At the free end of a small screw-driven slide a plate must support the lead screw and stop the moving carriage; 5 are made a year. Measured from the middle of the base's lower edge at that end, the base is 30 mm wide and 12.7 mm high with M2.5 threads 10 mm either side and 3.4 mm up, and the screw's axis lies 21 mm up, its 3 mm journal standing 3 mm out of the base in a 3 x 7 x 3 mm ball bearing. The carriage, 29 mm wide and reaching from 14.5 to 28 mm up, can run against the plate with 45 N.

The bearing's seat has to line up with a screw held at its other end, so this is a milled plate in 6061, with the seat cut to 7.02 mm for retaining compound.

It is as wide as the base, 30 mm, and 28 mm high, so the carriage meets it over its full height. The thickness is 5.5 mm: 3 mm for the bearing, a 0.5 mm relief of 5 mm diameter that keeps the inner ring and the journal from rubbing, and 2 mm of closed wall outside.

Two countersunk M2.5 screws hold it low down, where the base has metal. A 45 N stop at the very top bends the plate over 24.6 mm. At the screw row the countersinks leave 18.8 mm of width, so the stress is 45 x 24.6 / (18.8 x 5.5² / 6) = 12 MPa. The outer edges are chamfered 0.5 mm.

The model, in build123d:

```python
"""Nose plate. Its outer face is z = 0, and y is up."""

from build123d import *

UP = (0, 0, 1)
DOWN = (0, 0, -1)
SIDES = (-1, 1)
CLEAR = {2.5: 2.9, 3: 3.4, 4: 4.5, 5: 5.5, 6: 6.6}
SUNK_HEAD = 2.24  # ISO 10642 head over thread diameter
LEAD_IN = 0.3
PLAY = 0.02
BASE_WIDTH = 30
END_SCREWS = [(s * 10, 3.4) for s in SIDES]
END_PLATE = 5.5
NOSE_HEIGHT = 28
PLATE_ROUND = 1.5
NOSE_EDGE = 0.5
SCREW_Z = 21
B683 = (3, 7, 3)
NOSE_POCKET = 3
NOSE_RELIEF = 5
BEARING_RELIEF = 0.5


def at(origin, normal=UP, x_dir=None):
    """A place whose z is the normal."""
    return Location(Plane(origin, x_dir=x_dir, z_dir=normal))


BELOW = (Align.CENTER, Align.CENTER, Align.MAX)


def bore(d, depth):
    Cylinder(d / 2, depth, align=BELOW, mode=Mode.SUBTRACT)


def seat(d, depth):
    """A bore with a lead-in."""
    bore(d, depth)
    Cone(d / 2, d / 2 + LEAD_IN, LEAD_IN, align=BELOW, mode=Mode.SUBTRACT)


def countersunk(d, depth, sink=0, head=SUNK_HEAD):
    bore(CLEAR[d], depth)
    radius = head * d / 2 + sink
    Cone(0, radius, radius, align=BELOW, mode=Mode.SUBTRACT)


with BuildPart() as plate:
    with BuildSketch():
        RectangleRounded(BASE_WIDTH, NOSE_HEIGHT, PLATE_ROUND / 2, align=(Align.CENTER, Align.MIN))
    extrude(amount=END_PLATE)
    chamfer(plate.edges().filter_by(Plane.XY), NOSE_EDGE)
    with Locations((0, SCREW_Z, END_PLATE)):
        seat(B683[1] + PLAY, NOSE_POCKET)
        bore(NOSE_RELIEF, NOSE_POCKET + BEARING_RELIEF)
    with Locations(*[at((x, y, 0), DOWN) for x, y in END_SCREWS]):
        countersunk(2.5, END_PLATE)

result = plate.part
```
